On an X-ray table, the hinge of a compression arm rises and sinks in front of a plastic cover. When low, it sits in a hollow ledge of that cover and comes out through a notch. Behind the hinge the cover is open. This part closes that opening, so that no edge catches the rising hinge and no hand reaches the drive.

Datum: the top of the carriage's deck, and the carriage's middle; plus is toward the table's foot end.
- Face flush with the cover's face; the deck runs on for 40 mm behind it.
- The notch spans −66 to 152 mm across and 157 to 238 mm up, with 11 mm corners.
- The ledge's front, which the notch also cuts, stands 80 mm before the face. Inside, at the face, the ledge reaches 217 mm to each side and has its roof at 230 mm, with 40 mm corners.
- A 3 mm lead passes into the ledge at −104 mm, 161 mm up.
- A 12 mm thick bracket, centred at 36 mm, passes through and travels upward 500 mm. Its lowest edge is at 81 mm, with a 6 mm cable below it at 69 mm.
- M5 threads in the deck at −60, 0 and 140 mm, 18 mm behind the face.
- Wiped with disinfectant; 150 a year.

This is a guard with no load but a hand, so 2 mm DC01 sheet is enough. It is cut by laser, bent once and powder coated against the disinfectant. A foot 30 mm deep takes three M5 screws into the deck, and the wall stands 229 mm high from there.

From 30 mm above the deck up, the wall fills the ledge: it reaches 210 mm to each side of the carriage's middle, with top corners of 40 mm. A wall only 24 mm wider than the notch on each side would be too little: the ledge's front stands 80 mm before it, so from 17° off square a gap would show beside it, and fingers would get round its end to the drive. The 7 mm left at each side of the ledge takes no finger. The foot is 266 mm wide. The lead lies in a slot 7 mm wide, open at the top and ending 155 mm above the deck. It may come through up to 40° off square, where it takes 5.6 mm of a 2 mm sheet. The wall's middle goes up a further 7 mm as a tongue that fills the notch's upper part. The tongue keeps 2 mm from the notch's top edge and sides, with corners of 9 mm to match. That is room for the scatter of a formed cover, but not for a finger.

A slot 22 mm wide lets the 12 mm bracket through with 5 mm on each side. It is open at the top, because the bracket rises out of it. It ends 55 mm above the deck, below both the bracket and its cable. Once the bracket has risen, an open slot would let fingers through to the drive 67 mm behind it. So two rubber lips, each covering 11 mm of the slot, run along its sides; they meet in the middle, and part for the bracket and its cable. They are bought as an EPDM profile, which bears the disinfectant, and its self-adhesive foot goes on the wall's back after coating. They lean backward, so that they part away from the hinge, which passes 5 mm before the face. Their upper ends slope down to the middle at 45°, or the sinking cable and bracket would land on them instead of parting them.

The lips turn away a finger that strays, but one that is pushed in parts them as the bracket does, and still reaches the drive. No narrower slot would stop it, since 12 mm must pass; a band that travels with the bracket would. Whether to add one is the lead engineer's choice. Above the wall, the bracket runs on in a slot of the cover, as wide and 413 mm long. The same lips, sloped at their lower ends, are asked of the cover's designer. Where the two pairs face each other, their slopes leave a hole 22 mm wide and 24 mm high, through which even a finger that strays reaches the drive; the band would close that too.

The part in CadQuery (millimetres):

```python
"""Pocket wall. Carries the foot cover's face on down behind the hinge, so that no edge meets the rising hinge and no hand reaches the slide.

Z is measured from the floor, with the deck's top at 565. The cover's face lies at Y 610, and X 0 is the carriage's middle.
"""

import cadquery as cq

CLEAR = {3: 3.4, 4: 4.5, 5: 5.5, 6: 6.6, 8: 9, 10: 11, 12: 13.5}  # ISO 273, medium
BED_T = 8
SKIM = 1
RAIL_TOP = 40


def grid(us, vs):
    return [(u, v) for u in us for v in vs]


def both(size, centre=0):
    return (centre - size, centre + size)


BEAM_TOP = 503
CARRIAGE_SEAT_Z = BEAM_TOP + BED_T
DECK_Z, DECK_T = CARRIAGE_SEAT_Z + RAIL_TOP - SKIM, 15
FOOT_COVER_Y = 610
SLIDER_SECTION = (164, 35)
PRESS_X = 124
NOSE_T = 12
NOSE_X = PRESS_X - SLIDER_SECTION[0] / 2 - NOSE_T
PRESS_SLOT, PRESS_NOTCH, NOTCH_CORNER = (22, 1216), ((-66, 152), (722, 803)), 11  # the notch stays 25 from each end of the hinge
POCKET_X, POCKET_T, POCKET_TOP, POCKET_SLOT_Z, POCKET_FOOT, POCKET_PLAY = (-90, 176), 2, 794, 620, 30, 2
POCKET_HOLES = grid((-60, 0, 140), (FOOT_COVER_Y + 18,))
POCKET_HALF, POCKET_WING_Z, POCKET_CORNER = 210, 595, 40  # above its foot the wall fills the ledge, so that no finger gets round its ends
POCKET_WAY, POCKET_WAY_AT = 7, (-104, 720)  # the slot for the lead that passes into the ledge: its width, its middle and its lower end


def field(us, vs):
    """A plate in the wall's thickness, between two values on X and on Z."""
    return (
        cq.Workplane("XZ", origin=(0, FOOT_COVER_Y, 0))
        .center(sum(us) / 2, sum(vs) / 2)
        .rect(us[1] - us[0], vs[1] - vs[0])
        .extrude(-POCKET_T)
    )


foot, (wide, top) = DECK_Z + DECK_T, PRESS_SLOT

# the bent sheet, with an inner radius of its own thickness
wall = (
    cq.Workplane("YZ", origin=(POCKET_X[0], 0, 0))
    .moveTo(FOOT_COVER_Y, POCKET_TOP)
    .lineTo(FOOT_COVER_Y, foot + 2 * POCKET_T)
    .tangentArcPoint((2 * POCKET_T, -2 * POCKET_T))
    .lineTo(FOOT_COVER_Y + POCKET_FOOT, foot)
    .lineTo(FOOT_COVER_Y + POCKET_FOOT, foot + POCKET_T)
    .lineTo(FOOT_COVER_Y + 2 * POCKET_T, foot + POCKET_T)
    .tangentArcPoint((-POCKET_T, POCKET_T))
    .lineTo(FOOT_COVER_Y + POCKET_T, POCKET_TOP)
    .close()
    .extrude(POCKET_X[1] - POCKET_X[0])
)

wings = (
    field(both(POCKET_HALF), (POCKET_WING_Z, POCKET_TOP))
    .edges("|Y and <Z").fillet(5)
    .edges("|Y and >Z").fillet(POCKET_CORNER)
)
tongue = (
    field(*[(low + POCKET_PLAY, high - POCKET_PLAY) for low, high in PRESS_NOTCH])
    .edges("|Y").fillet(NOTCH_CORNER - POCKET_PLAY)
)
wall = wall.union(wings).union(tongue)

# two bought rubber lips on the wall's back close this slot
slot = field(both(wide / 2, NOSE_X + NOSE_T / 2), (POCKET_SLOT_Z, top)).edges("|Y").fillet(8)
way = field(both(POCKET_WAY / 2, POCKET_WAY_AT[0]), (POCKET_WAY_AT[1], top)).edges("|Y").fillet(3)
holes = (
    cq.Workplane("XY", origin=(0, 0, foot))
    .pushPoints(POCKET_HOLES)
    .circle(CLEAR[5] / 2)
    .extrude(POCKET_T)
)

result = wall.cut(slot).cut(way).cut(holes)
```
